- Job: hold up one end of the bar that keeps two batteries down in a tracked beach robot.
- Datum: top of the battery tray, midway between the batteries' ends. The posts stand on the centreline at 278 mm to the front and rear.
- The batteries are 270 mm high. A sponge strip between them and the bar is to be squeezed to 7 mm.
- The bar is 12 mm thick, with a 9 mm hole over each post for an M8 x 25 screw.
- Room: battery fences end 267 mm from the datum, and the tray ends at 289.
- Load: two batteries of 49 kg each. If the machine overturns, each post holds 98 × 9.81 / 2 = 480 N.
- Dry, closed room; steel tray. 120 a year.

The post's length sets the sponge's squeeze, so it is the one size that matters: 270 + 7 = 277 mm from the tray to the bar. The bar then clamps metal to metal on the post, and the screw can be tightened fully without crushing a battery.

A 16 mm round bar leaves 3 mm to the fence and 3 mm to the tray's edge, and 4 mm of wall round an M8 thread. The load is small: 480 N on the screw's 36.6 mm² is 13 MPa. The M8 x 25 screw reaches 13 mm into the post, and the hole is 20 deep.

Bright S235 bar needs only sawing, drilling and tapping, and welds to the steel tray.

The part in FreeCAD (millimetres):

```python
"""Clamp post. The origin is the centre of its foot, on the tray's top and 278 mm to the front or rear of the brief's datum; z points up."""

import FreeCAD as App
import Part
from FreeCAD import Vector

CROSS_TUBE = 60
CROSS_Z = 192
TRAY_T = 4
TRAY_Z = CROSS_Z + CROSS_TUBE / 2 + TRAY_T
BATTERY = (240, 522, 270)
FOAM_SQUEEZED = 7
CLAMP_Z = TRAY_Z + BATTERY[2] + FOAM_SQUEEZED

post = Part.makeCylinder(8, CLAMP_Z - TRAY_Z)
hole = Part.makeCylinder(8 / 2, 20, Vector(0, 0, CLAMP_Z - TRAY_Z - 20))
post = post.cut(hole)

result = post
Part.show(result)
```
